Two air hoses reach our slit valve through a port plate on the side of its body. Besides taking the fittings, the plate has to slow the air: each stroke fills 85 to 90 cm³ and should take less than 1 s without slamming.

Datum: the plate's centre on the body's flat side, u along the body, v across it.

- Air passes to the body at u ±15.5, v 0. There it enters two slanting recesses, each with its own O-ring. Together they lie within u ±20.5, v ±16.6, and the plate closes them.
- Four M3 threads at u ±23, v ±14.
- Two push-in elbows with R1/8 studs, 6 mm of thread, 14 mm hexagon.
- A 4 mm vent in the body at u −34, v 0 must stay open.

The body's side is 50 mm high. Pressure is 4.5 to 6 bar, on one port at a time, at 5 to 60 °C. Screw heads should not stand out. 400 a year.

The plate is both a manifold lid and a throttle. I mill it from 6061-T6 and anodise it.

It measures 64 × 37 mm. That covers the recesses with about 2 mm to spare at top and bottom, and the end stops at the vent's edge. The back is plain and flat, since the recesses for the O-rings are in the body.

The thickness of 12 mm comes from the fittings. Each Rp1/8 hole is 10 mm deep with 8 mm of thread, and the last 2 mm of metal holds a 1 mm throttle hole. I expect a stroke of about 0.7 s, to be tested. A 2 mm hole would have four times the area and let the piston arrive much faster.

At 6 bar one recess lifts the plate with 0.6 × 344 mm², about 206 N, or 52 N on average for each of the four M3 screws. Their heads sink into 2.5 mm counterbores.

CAD program (build123d, mm):

```python
"""Port plate."""

from build123d import *

CLEAR = {2: 2.4, 3: 3.4, 5: 5.5, 6: 6.6}
PORT_L = 64
PORT_H = 37
PORT_T = 12
PORT_DX = 15.5
PIPE_D = 9.73
PIPE_CORE = 8.8
PIPE_THREAD = 8
PIPE_DEPTH = 10
PORT_SCREW_DX, PORT_SCREW_Z, PORT_SINK_D, PORT_SINK = 23, 14, 6.5, 2.5
THROTTLE_D = 1  # meters the air for a stroke of about 0.7 s
SIDES = (-1, 1)
PORTS = [(s * PORT_DX, 0) for s in SIDES]  # close, open
PORT_SCREWS = [(s * PORT_SCREW_DX, t * PORT_SCREW_Z) for s in SIDES for t in SIDES]
ON_BASE = (Align.CENTER, Align.CENTER, Align.MIN)

with BuildPart() as plate:
    Box(PORT_L, PORT_H, PORT_T, align=ON_BASE)
    with Locations((0, 0, PORT_T)):
        with Locations(*PORTS):
            CounterBoreHole(PIPE_CORE / 2, PIPE_D / 2, PIPE_THREAD, PIPE_DEPTH)
            Hole(THROTTLE_D / 2)
        with Locations(*PORT_SCREWS):
            CounterBoreHole(CLEAR[3] / 2, PORT_SINK_D / 2, PORT_SINK)

result = plate.part
```
